A spring-loaded pin locks the tether plug of an underwater robot, and a finger, often gloved and wet, draws it back by this grip. The grip stands square on a flat on the pin's side, 6.5 mm long, where an M3 thread runs 6.2 mm deep. It passes out through a slot 5.7 mm wide in the guide block, whose outer face lies 3.5 mm above the flat. The slot's ends stop the pin after 6 mm of travel by catching this part. The spring pushes against it with 4 N at rest and about 9 N when drawn. The place is exposed to sewage and knocks, and 100 are needed a year.

Everything here is round about one axis, so it is turned from 316 bar, which stands sewage.

The stem is 5.5 mm in diameter. It runs in the 5.7 mm slot with 0.2 mm of play and meets the slot's ends as the stop. It is 5 mm long, which holds the grip 1.5 mm clear of the block's face. The grip is 11 mm in diameter and 11 mm long, enough for two gloved fingers at 9 N, and its outer edge is chamfered 0.5 mm.

A 3.4 mm hole runs right through, with a counterbore 6 mm wide and 5 mm deep. It hides the head of an M3 x 16 screw and leaves 11 mm under it, so 5 mm of thread enters the pin.

The part in build123d (millimetres):

```python
"""Latch knob."""

import math
from dataclasses import dataclass
from build123d import *

LATCH_STEM_D = 5.5
LATCH_KNOB_D = 11
LATCH_KNOB_L = 11
LATCH_STEM_L = 5
MINUS_Z = (0, 0, -1)
ON_BASE = (Align.CENTER, Align.CENTER, Align.MIN)
CLEARANCE = {2: 2.4, 2.5: 2.9, 3: 3.4, 4: 4.5, 5: 5.5}
DRILL_POINT = 140


@dataclass(frozen=True)
class Bore:
    """A hole from its mouth along a way. With a pitch it is tapped to its depth, and drilled a little further if blind."""

    at: tuple
    way: tuple
    d: float
    depth: float
    pitch: float = 0
    through: bool = False
    flat: bool = False
    reamed: bool = False
    sink: float = 0
    counter: tuple = ()

    @property
    def drill_d(self):
        return round(self.d - self.pitch, 2)

    @property
    def drill_depth(self):
        return self.depth if self.through or not self.pitch else round(self.depth + 1.5 * self.pitch + 0.1, 1)

    def seat(self, grip=0):
        """The place of a screw whose head bears so far outside the mouth."""
        return Plane(Vector(self.at) - Vector(self.way) * grip, z_dir=-Vector(self.way)).location

    def outline(self):
        r, core = self.d / 2, self.drill_d / 2
        points = [(0, 0)]
        if self.counter:
            points += [(self.counter[0] / 2, 0), (self.counter[0] / 2, -self.counter[1]), (r, -self.counter[1])]
        elif self.sink:
            points += [(self.sink / 2, 0), (r, r - self.sink / 2)]
        else:
            points += [(r, 0)]
        points += [(r, -self.depth)]
        if self.through or self.reamed or (self.flat and not self.pitch):
            return points + [(0, -self.depth)]
        if self.pitch:
            points += [(core, -self.depth), (core, -self.drill_depth)]
        return points + [(0, -self.drill_depth - (0 if self.flat else core / math.tan(math.radians(DRILL_POINT / 2))))]


def clear(at, way, screw, wall, **more):
    """A clearance hole for a screw."""
    return Bore(at, way, CLEARANCE[screw], wall, through=True, **more)


def turned(points):
    """The solid of a half section (radius, height) about Z."""
    with BuildPart() as part:
        with BuildSketch(Plane.XZ):
            Polygon(*points, align=None)
        revolve(axis=Axis.Z)
    return part.part


def drill(*groups):
    """Cuts the holes into the part that is being built."""
    add([hole.seat() * turned(hole.outline()) for group in groups for hole in group], mode=Mode.SUBTRACT)


def disc(d, z0, z1, at=(0, 0), mode=Mode.ADD):
    with Locations((*at, z0)):
        Cylinder(d / 2, z1 - z0, align=ON_BASE, mode=mode)


LATCH_KNOB_END, LATCH_KNOB_GRIP = LATCH_STEM_L + LATCH_KNOB_L, 11
LATCH_KNOB_HOLE = [clear((0, 0, LATCH_KNOB_END), MINUS_Z, 3, LATCH_KNOB_END, counter=(6, LATCH_KNOB_END - LATCH_KNOB_GRIP))]

with BuildPart() as knob:
    disc(LATCH_STEM_D, 0, LATCH_STEM_L)
    disc(LATCH_KNOB_D, LATCH_STEM_L, LATCH_KNOB_END)
    chamfer(knob.faces().sort_by(Axis.Z)[-1].edges(), 0.5)
    drill(LATCH_KNOB_HOLE)

result = knob.part
```
